A motor's rear bearing, 26 mm outside and 8 mm wide, must be clamped by its outer ring against a shoulder behind it, so that the shaft can't move forward. The part bears on the bearing's front face, which stands 0.2 mm proud of the housing, and is drawn back by three M3 screws that come through the housing from behind, on an 18 mm radius, 120° apart, each tightened to 0.25 N m; once the shaft is in, nobody can reach the front side. The bearing's turning inner ring is 15.1 mm across. There is 3.5 mm of room ahead of the bearing; outward it is 24 mm from the axis at the screws and 15.9 mm between them. 5,000 a year.

With the front side out of reach, the plate itself has to be the nut. It is stamped from 2.5 mm S355, tapped M3 in three ears and zinc plated; 2.5 mm gives five turns of thread.

- The 22 mm hole leaves a contact ring 1.7 mm wide on the bearing's outer ring and stays well clear of the turning inner one.
- The body is 31 mm across, which fits the 15.9 mm radius between the screws. Only the ears, of 4.2 mm radius, reach out to them.
- At 0.25 N m a screw pulls about 420 N, 5 mm outside the bearing's edge. That bends the plate with about 130 MPa where the ears begin. The ring between the ears, 4.5 mm wide, is bent harder: 420 N x 5.3 mm / (2 sin 60°) is about 1,285 N mm, and on a section of 4.5 x 2.5² / 6 = 4.7 mm³ that makes about 270 MPa, three quarters of S355's yield. It holds, but the screws must not be tightened beyond 0.25 N m.
- The plate is flat on both sides. The 0.2 mm by which the bearing stands proud makes sure that it grips the bearing first.
- Fillets of 2.5 mm join the ears to the body.

The model, in OpenSCAD:

```openscad
// Bearing retainer.
//
// z runs rearward from its front face. The face at z = 2.5, where the screws enter, bears on the bearing.

$fn = 96;

eps = 0.01;
tap_lead = 0.2;
lip_d = 22;
screw_r = 18;
screw_hole_r = 1.5;
retainer_d = 31;
retainer_t = 2.5;
retainer_lobe_r = 4.2;
ear_fillet_r = 2.5;

// Three places, evenly spaced on a circle.
module three(r = screw_r) {
    for (k = [0:2])
        rotate(120 * k) translate([r, 0]) children();
}

// A disc with three round ears on a screw circle, the first on +x.
module eared_ring(d, ear_r, circle_r = screw_r) {
    offset(r = -ear_fillet_r) offset(delta = ear_fillet_r)
        union() {
            circle(d = d);
            three(circle_r) circle(ear_r);
        }
}

module screw_hole() {
    translate([0, 0, -eps])
        cylinder(r = screw_hole_r, h = retainer_t + 2 * eps);
    translate([0, 0, retainer_t - tap_lead])
        cylinder(r1 = screw_hole_r, r2 = screw_hole_r + tap_lead + eps, h = tap_lead + eps);
}

module retainer() {
    difference() {
        linear_extrude(retainer_t)
            difference() {
                eared_ring(retainer_d, retainer_lobe_r);
                circle(d = lip_d);
            }
        three() screw_hole();
    }
}

retainer();
```
